- Base of a tracked pool robot; it carries the running gear, brush and sealed drive box, and leads water into a filter basket.
- Datum: x from the middle plane, y rearward from the front axle, z from the ground (mm).
- Axles, 8 mm: (y 0, z 84) and (340, 49); wheel bushes start at x ±186.
- Gear bushes, 16 mm: (51.4, 70.2) and (−46, 47), flanges seated at x ±177.2. Gear pin, 6 mm: (−23, 36).
- Brush: radius 47.7 about (−46, 47); its support fixes at x ±7, y 20.
- Drive box feet: x ±120, y 50 and 122, z 19.
- Shell: z 84, rising to 150 between y 95 and 20; fixed at x ±171, y 108, 190, 270, where its ribs stand in to x ±167.2. The robot is lifted by the shell's handle: 220 N when full of water.
- Nose: fixed at x ±34 and ±148, z 144, on a face at y −17. Its sonar's lead, 4 mm, passes this face at x 0, z 122.
- Belly cover: z 16, fixed at x 0 and ±135, y 188 and 258. Its 3 mm pegs, which hold the drain flaps, enter the floor at x ±41 and ±91, y 274.
- Basket mouth: 165.8 × 35.8 at its foot, centred at y 222, z 36 to 67.
- Basket foot: 199.9 × 136.9, centred at y 257.5, z 30; posts between the windows at x ±44 in the front and rear walls, and at y 238.5 and 276.5 in the side walls.
- Worst wheel load, at each front wheel: 77 N upward, 75 N rearward. The hull must drain.
- Chlorinated water; 30,000 a year.

One ASA moulding holds the wheel and gear axes, so the gear centres do not depend on an assembly joint. The core forms the tub, a front slide the brush well, and side slides the bearings. The four axle holes run straight to their inner ends, 7.92 mm wide, because a lead-in there would be a 0.5 mm undercut that neither the core nor the side slides could release. The axles, pressed in from inside the tub, bring their own lead-in: their 7.85 mm ends pass the holes freely, and a 0.5 mm long cone behind each end starts the 8 mm seat.

Walls are 3 mm, or 2.5 mm round the brush well. The well has a radius of 49 mm, 1.3 mm clear of the fins.

The wheels' load acts 34 mm outside the wall. Together, 77 and 75 N make 107 N. On the bare boss, 15.3 mm across at its root, that gives 107 × 34 / 325 mm³ = 11 MPa. Ribs 2.4 mm thick at the root tie the bosses to each other and to the rim, which spreads this and stiffens the gear centres.

A riser stands up to z = 48 inside the basket's mouth, and ramps on four sides lead the basket onto it. Six slots, each about 21 × 26 mm, drain the hull. The floor rib stops 10 mm short of each side wall so that water from the front can reach them.

The model, in CadQuery:

```python
"""Chassis."""

import math
import cadquery as cq


def polar(far, degrees):
    """A step in the side view."""
    return cq.Vector(far * math.cos(math.radians(degrees)), far * math.sin(math.radians(degrees)), 0)


def bearing(a, b):
    """The direction from a to b in the side view, in degrees."""
    return math.degrees(math.atan2(b.y - a.y, b.x - a.x))


SIDES = (-1, 1)
WHEELBASE, WHEEL_R, IDLER_R = 340, 77, 42
BELT = 3.5
RIB_H = 3.5
WEB_X = 187
AXLE_D = 8
AXLE_X = 159.4
BUSH_FLANGE = 1
FRONT = cq.Vector(0, WHEEL_R + BELT + RIB_H, 0)  # (y, z) of each axis
REAR = cq.Vector(WHEELBASE, IDLER_R + BELT + RIB_H, 0)
MODULE = 1.5
WHEEL_GEAR = 54
PINION = 17
GEAR_W = 8
GEAR_X = 178.5
GEAR_PIN_D = 6
GEAR_PIN_L = 24
GEAR_BUSH_D = 16
GEAR_BUSH_L = 12
GEAR_BUSH_FLANGE_D = 22
GEAR_BUSH_X = 177.2
MESH = MODULE * (WHEEL_GEAR + PINION) / 2
MOTOR_ANGLE = -15
MOTOR = FRONT + polar(MESH, MOTOR_ANGLE)
BRUSH = cq.Vector(-46, 47, 0)
REACH = (BRUSH - FRONT).Length
MIDDLE = FRONT + polar(MESH, bearing(FRONT, BRUSH) + math.degrees(math.acos((MESH**2 + REACH**2 - (MODULE * PINION) ** 2) / (2 * MESH * REACH))))
SUPPORT_SCREWS = [(s * 7, 20) for s in SIDES]
WALL, FLOOR, TUB_X, TUB_DRAFT, TUB_REAR = 3, 16, 162.5, 0.6, 364
FRONT_WALL, WELL_R, RIM_X, FRONT_SPLIT, REAR_SPLIT, SPLIT_RAMP = -17, 49, 171, 150, 84, (20, 95)
CHEEK_X, CHEEK_DRAFT, LOBE, LOBE_R = 159.5, 0.6, cq.Vector(-46, 49, 0), 33
EARS = [(s * 171, y) for s in SIDES for y in (108, 190, 270)]  # a driver passes inside the tracks
FLANK_X, FLANK_RIB, FLANK_REACH, SONAR_SLOT = 176.5, 2.4, 58, 5
INLET_Y, INLET_W, INLET_L, RISER_TOP, RISER_LEAD = 222, 160, 30, 48, 5
DRAIN_X = 66
DRAIN_Y = 300
DRAIN_W = 68
DRAIN_L = 26
DRAIN_WAY = 10
FLAP_PEGS = 25
PLATE_Y = (176, 280)
PLATE_SCREWS = [(x, y) for x in (-135, 0, 135) for y in (188, 258)]
SONAR_Z = 122
NOSE_SCREWS = [(s * x, 144) for s in SIDES for x in (34, 148)]
BOX_FLOOR = 31
BOX_FEET = [(s * 120, y) for s in SIDES for y in (50, 122)]
BASKET_W = 216
BASKET_L = 153
BASKET_Y = 257.5
BASKET_Z = 30
BASKET_TOP = 184
BASKET_DRAFT = 3
WINDOWS = (44, 38)
BASKET_GUIDE_TOP = 72


def tan(degrees):
    return math.tan(math.radians(degrees))


def axle(side, at):
    """A place on a cross axis: its z points outward."""
    return cq.Location(cq.Plane(origin=(0, at.x, at.y), xDir=(0, 1, 0), normal=(side, 0, 0)))


def placed(body, places):
    """Copies of a body at points of the plan or at locations."""
    return cq.Workplane("XY").pushPoints(places).eachpoint(lambda place: body.val().moved(place))


def Turned(*corners):
    """A body of revolution about z from its (r, z) corners."""
    return cq.Workplane("XZ").polyline(corners).close().revolve(360, (0, 0, 0), (0, 1, 0))


def Peg(d, root, tip, draft=1.0):
    """A round boss or cored hole from z = root to z = tip, d across at its tip."""
    return Turned((0, root), (d / 2 + abs(tip - root) * tan(draft), root), (d / 2, tip), (0, tip))


def Bore(d, z0, z1):
    """A straight hole."""
    return Peg(d, z0, z1, 0)


def Pilot(size, mouth, floor):
    """A cored hole for a thread-forming screw, 0.8 of its size at half depth."""
    return Peg(0.8 * size - abs(floor - mouth) * tan(0.55), mouth, floor, 0.55)


def rounded(w, l, r, z):
    outline = cq.Sketch().rect(w, l)
    if r > 0:
        outline = outline.vertices().fillet(r).reset()
    return outline.moved(cq.Location(cq.Vector(0, 0, z)))


def Pad(w, l, root, tip, r=0.0, draft=1.0):
    """A rib, block or pocket from z = root to z = tip, w by l with corners r at its root."""
    lean = abs(tip - root) * tan(draft)
    return (
        cq.Workplane("XY")
        .placeSketch(rounded(w, l, r, root), rounded(w - 2 * lean, l - 2 * lean, r and r - lean, tip))
        .loft(ruled=True)
    )


def plan(half, y0, y1, r0, r1, z):
    """A plan outline with round corners."""
    return (
        cq.Sketch()
        .rect(2 * half, y1 - y0)
        .vertices("<Y").fillet(r0).reset()
        .vertices(">Y").fillet(r1).reset()
        .moved(cq.Location(cq.Vector(0, (y0 + y1) / 2, z)))
    )


def inset(row, by):
    half, y0, y1, r0, r1, z = row
    return half - by, y0 + by, y1 - by, r0 - by, r1 - by, z


def stack(rows):
    return cq.Workplane("XY").placeSketch(*[plan(*row) for row in rows]).loft(ruled=True)


def across(corners):
    """A prism across the robot from its (y, z) corners."""
    return cq.Workplane("YZ", origin=(-200, 0, 0)).polyline(corners).close().extrude(400)


def tub(wall=0.0):
    """The chassis' outside, or with wall the room in it."""
    top = FRONT_SPLIT + 20
    rows = [(TUB_X + rise * tan(TUB_DRAFT), -90, TUB_REAR + rise * tan(3.4), 8, 19 + rise * tan(TUB_DRAFT), FLOOR + rise) for rise in (-10, top)]
    r, face, lean = WELL_R + wall * 2.5 / WALL, FRONT_WALL + wall * 1.15, wall / WALL
    side = (
        cq.Workplane("YZ", origin=(-200, 0, 0))
        .moveTo(face - 0.9 * lean, top)
        .lineTo(face, BRUSH.y + math.sqrt(r * r - (face - BRUSH.x) ** 2))
        .threePointArc((BRUSH.x + r * math.cos(0.5), BRUSH.y + r * math.sin(0.5)), (BRUSH.x + r, BRUSH.y))
        .lineTo(BRUSH.x + r + 1, FLOOR + wall)
        .lineTo(TUB_REAR - 5 - wall, FLOOR + wall)
        .lineTo(TUB_REAR + 14 - wall, FLOOR + 40 + wall)
        .lineTo(TUB_REAR + 14, top)
        .close()
        .extrude(400)
        .edges(cq.selectors.NearestToPointSelector((0, TUB_REAR - 5 - wall, FLOOR + wall)))
        .fillet(22 - wall)
    )
    return stack([inset(row, wall) for row in rows]).intersect(side)


def gusset(side, y, root, *rows):
    """A rib across the robot that stands out from x = root; rows of (z, x of its edge, thickness)."""
    return cq.Solid.makeLoft(
        [cq.Wire.makePolygon([cq.Vector(side * x, y + k * t / 2, z) for x, k in ((root, -1), (edge, -1), (edge, 1), (root, 1))], close=True) for z, edge, t in rows],
        True,
    )


def split_line():
    """The parting of chassis and shell, hidden by the tracks, from the front wall back."""
    return [(SPLIT_RAMP[0], FRONT_SPLIT), (SPLIT_RAMP[1], REAR_SPLIT), (420, REAR_SPLIT)]


def between_cheeks():
    """The brush well: it widens toward the front."""
    wide = CHEEK_X + 130 * tan(CHEEK_DRAFT)
    return cq.Workplane("XY").polyline([(-CHEEK_X, 10), (CHEEK_X, 10), (wide, -120), (-wide, -120)]).close().extrude(200)


def side_rim(by, x):
    """The outline of the cheek's rim, in the side view at x."""
    r, low, high, rear = WHEEL_R - by, FLOOR + by, FRONT_SPLIT - by, SPLIT_RAMP[1] + 4 + 2 * by
    on_wheel = lambda z: (FRONT.x - math.sqrt(r * r - (z - FRONT.y) ** 2), z)
    return (
        cq.Workplane("YZ", origin=(x, 0, 0))
        .moveTo(*on_wheel(low))
        .threePointArc((FRONT.x - r, FRONT.y), on_wheel(high))
        .lineTo(SPLIT_RAMP[0] - 0.4 * by, high)
        .lineTo(SPLIT_RAMP[1] - 0.4 * by, REAR_SPLIT - by)
        .lineTo(rear, REAR_SPLIT - by)
        .lineTo(rear, low)
        .close()
        .val()
    )


def cheek():
    """The left side's front: cheek plate and rim."""
    root = TUB_X - 0.6
    lobe = cq.Workplane("YZ", origin=(CHEEK_X - 1, 0, 0)).moveTo(LOBE.x, LOBE.y).circle(LOBE_R).extrude(4)
    rim = cq.Solid.makeLoft([side_rim(0, root), side_rim((RIM_X - root) * tan(0.7), RIM_X)], True)
    room = cq.Solid.makeLoft([side_rim(WALL, TUB_X + 1), side_rim(WALL - 20 * tan(0.7), TUB_X + 21)], True)
    return (
        cq.Workplane("YZ", origin=(CHEEK_X - 1, 0, 0))
        .moveTo(FRONT.x, FRONT.y)
        .circle(WHEEL_R)
        .extrude(4)
        .union(lobe)
        .intersect(across([(-99, FLOOR), (7, FLOOR), (7, FRONT_SPLIT), (-99, FRONT_SPLIT)]))
        .cut(tub(WALL / 2))
        .cut(between_cheeks())
        .union(rim)
        .cut(room)
        .cut(cq.Workplane("XY", origin=(TUB_X + 20, 60, FLOOR)).box(40, 100, 2 * REAR_SPLIT - 2 * FLOOR - 2 * WALL))
    )


def flank_rib(*rows):
    """A straight rib on the left flank; rows of (place in the side view, x of its edge)."""
    root, side = TUB_X - 1, polar(1, bearing(rows[0][0], rows[-1][0]) + 90)

    def corner(at, x, k):
        p = at + side * (k * (FLANK_RIB / 2 - (x - root) * tan(0.7)))
        return cq.Vector(x, p.x, p.y)

    return cq.Solid.makeLoft(
        [cq.Wire.makePolygon([corner(at, x, k) for x, k in ((root, -1), (edge, -1), (edge, 1), (root, 1))], close=True) for at, edge in rows],
        True,
    )


def flank_ribs():
    """Behind the wheels, they tie the bearings to each other, to the rim and to the floor."""
    toward = lambda at, angle, far: at + polar(far, angle)
    spoke = lambda at, angle, far, edge: flank_rib((at, WEB_X - 2), (toward(at, angle, 30), FLANK_X), (toward(at, angle, far), edge))
    rim, wall, line = RIM_X - 0.5, TUB_X + 2, bearing(BRUSH, MIDDLE)
    return [*[spoke(FRONT, angle, far, rim) for angle, far in ((45, 61.5), (100, 65.5), (160, 75.5), (295, 74))],
            *[spoke(FRONT, bearing(FRONT, at), MESH, FLANK_X) for at in (MOTOR, MIDDLE)],
            flank_rib((BRUSH, FLANK_X), (MIDDLE, FLANK_X), (toward(MIDDLE, line, 41), rim)),
            *[flank_rib((at, FLANK_X), (toward(at, angle, far), edge)) for at, angle, far, edge in (
                (MIDDLE, bearing(FRONT, MIDDLE), 20.5, rim), (BRUSH, bearing(FRONT, BRUSH), 16.5, rim), (BRUSH, 90, 53, rim), (MOTOR, 60, 31, rim), (MOTOR, MOTOR_ANGLE, 42, wall), (MOTOR, 270, 53, rim))],
            *[spoke(REAR, angle, far, edge) for angle, far, edge in ((90, 33, RIM_X - 1), (135, 46, rim), (180, FLANK_REACH, wall), (225, 45, rim), (270, 32.5, rim))]]


def basket_guide(way):
    """A ramp that leads the basket's foot to the riser; x points away from the basket's middle."""
    x = basket_size(BASKET_Z)[way] / 2 + 1
    rows = ((FLOOR + WALL, x - 0.5, x + 15, 2.4), (BASKET_Z + 14, x + 0.7, x + 13.5, 1.95), (BASKET_GUIDE_TOP, x + 10, x + 11.5, 1.45))
    return (
        cq.Workplane("XY")
        .placeSketch(*[rounded(b - a, t, 0, z).moved(cq.Location(cq.Vector((a + b) / 2, 0, 0))) for z, a, b, t in rows])
        .loft(ruled=True)
    )


def make_chassis():
    left = cheek().union(cq.Workplane("XY").newObject(flank_ribs()))
    flange = stack([(RIM_X, 0, 371, 5, 40, z) for z in (REAR_SPLIT - WALL, REAR_SPLIT)])
    chassis = (
        tub()
        .union(left)
        .union(left.mirror("YZ"))
        .union(flange.intersect(across([(SPLIT_RAMP[1], 0), (400, 0), (400, 99), (SPLIT_RAMP[1], 99)])))
        .cut(tub(WALL))
        .cut(across([(-99, FRONT_SPLIT), *split_line(), (420, 200), (-99, 200)]))
    )
    for x, y in EARS:
        chassis = chassis.union(placed(Pad(14, 14, REAR_SPLIT, REAR_SPLIT - WALL, 3, 0), [(x - math.copysign(2, x), y)]))
        for k in SIDES:  # they carry the robot when it is lifted
            chassis = chassis.union(cq.Workplane(obj=gusset(math.copysign(1, x), y + k * 5.1, TUB_X - 1, (REAR_SPLIT - WALL, abs(x) + 3.5, 2.5), (REAR_SPLIT - 38, TUB_X, 1.7))))
    chassis = chassis.cut(placed(Bore(3.9, REAR_SPLIT - WALL, REAR_SPLIT), EARS))
    # tongues that centre the shell
    chassis = chassis.union(placed(Pad(2.4, 200, REAR_SPLIT, REAR_SPLIT + 3, draft=8), [(s * 165.8, 210) for s in SIDES]))

    for s in SIDES:  # bearings of wheels and gears
        for at in (FRONT, REAR):
            pad = [(AXLE_X - (at.y - FLOOR) * tan(TUB_DRAFT), FLOOR), (AXLE_X, at.y - 7), (AXLE_X, at.y + 7), (TUB_X - 1, at.y + 7), (TUB_X - 1, FLOOR)]
            block = cq.Workplane("XZ", origin=(0, at.x + 6.5, 0)).polyline([(s * x, z) for x, z in pad]).close().extrude(13)
            chassis = (
                chassis.union(block.intersect(tub(WALL / 2)))
                .union(placed(Peg(14.5, TUB_X - 1, WEB_X - BUSH_FLANGE - 0.3), [axle(s, at)]))
                .cut(placed(Bore(AXLE_D - 0.08, AXLE_X - 1, WEB_X), [axle(s, at)]))  # no lead-in at its inner end: the side slide's pin must leave it
            )
        gears = [axle(s, MOTOR), axle(s, BRUSH)]
        r, end = GEAR_BUSH_D / 2, GEAR_BUSH_X - GEAR_BUSH_L + BUSH_FLANGE - 0.2
        seat = Turned((0, GEAR_BUSH_X), (r + 0.4, GEAR_BUSH_X), (r + 0.05, GEAR_BUSH_X - 0.6), (r - 0.03, end + 2.9), (r - 0.03, end), (r - 0.4, end), (r - 0.5, AXLE_X - 2), (0, AXLE_X - 2))
        chassis = (
            chassis.union(placed(Peg(GEAR_BUSH_FLANGE_D - 0.5, TUB_X - 1, GEAR_BUSH_X), gears))
            .cut(placed(seat, gears))
            .union(placed(Peg(GEAR_PIN_D + 5.5, TUB_X - 1, GEAR_X - 0.3), [axle(s, MIDDLE)]))
            .cut(placed(Bore(GEAR_PIN_D - 0.08, GEAR_X + GEAR_W - GEAR_PIN_L, GEAR_X), [axle(s, MIDDLE)]))
        )

    depth = -FRONT_WALL - 10
    chassis = (
        chassis.cut(cq.Workplane("XZ", origin=(0, -10, 0)).pushPoints(NOSE_SCREWS).circle(3.9 / 2).extrude(depth))
        .cut(cq.Workplane("XZ", origin=(0, -10, SONAR_Z)).circle(10 / 2).extrude(depth))
        # the sonar's lead is laid in from above
        .cut(cq.Workplane("XZ", origin=(0, -10, (FRONT_SPLIT + SONAR_Z) / 2)).rect(SONAR_SLOT, FRONT_SPLIT - SONAR_Z).extrude(depth))
    )

    top = FLOOR + WALL
    inlet = [(0, INLET_Y)]
    chassis = (
        # riser into the basket
        chassis.union(placed(Pad(INLET_W + 4.8, INLET_L + 4.8, RISER_TOP - RISER_LEAD, top, 9.7, -1), inlet))
        .union(placed(Pad(INLET_W + 4.8, INLET_L + 4.8, RISER_TOP - RISER_LEAD, RISER_TOP, 9.7, 20), inlet))
        .cut(placed(Pad(INLET_W, INLET_L, FLOOR, RISER_TOP, 7.3), inlet))
        # drain slots
        .cut(placed(Pad(DRAIN_W / 3 - 2, DRAIN_L, top, FLOOR, 3, 0), [(s * DRAIN_X + x, DRAIN_Y) for s in SIDES for x in (-DRAIN_W / 3 - 1, 0, DRAIN_W / 3 + 1)]))
        .cut(placed(Bore(3.4, FLOOR, top), [(s * DRAIN_X + x, PLATE_Y[1] - 6) for s in SIDES for x in (-FLAP_PEGS, FLAP_PEGS)]))
    )

    # they meet the basket at the posts between its windows
    ends = placed(basket_guide(0), [(0, k * WINDOWS[1] / 2) for k in SIDES])
    longs = placed(basket_guide(1).rotate((0, 0, 0), (0, 0, 1), 90), [(k * WINDOWS[0], 0) for k in SIDES])
    for guides in (ends, longs):
        for turn in (0, 180):
            chassis = chassis.union(guides.rotate((0, 0, 0), (0, 0, 1), turn).translate((0, BASKET_Y, 0)))

    return (
        # floor rib behind the dry box; the water runs past its ends to the drains
        chassis.union(placed(Pad(2 * (TUB_X - WALL - DRAIN_WAY), 2.2, top, BOX_FLOOR - 3), [(0, 160)]))
        .union(placed(Turned((4.4, top), (6.6, top), (6.4, top + 3), (4.9, top + 3)), BOX_FEET))
        .cut(placed(Bore(3.9, FLOOR, top), BOX_FEET))
        .union(placed(Peg(7.2, top, BASKET_Z - 1), PLATE_SCREWS + SUPPORT_SCREWS))
        .cut(placed(Pilot(3.5, FLOOR, BASKET_Z - 2.6), PLATE_SCREWS + SUPPORT_SCREWS))
    )


def basket_size(z):
    lean = (BASKET_TOP - z) * tan(BASKET_DRAFT)
    return BASKET_W - 2 * lean, BASKET_L - 2 * lean


result = make_chassis()
```
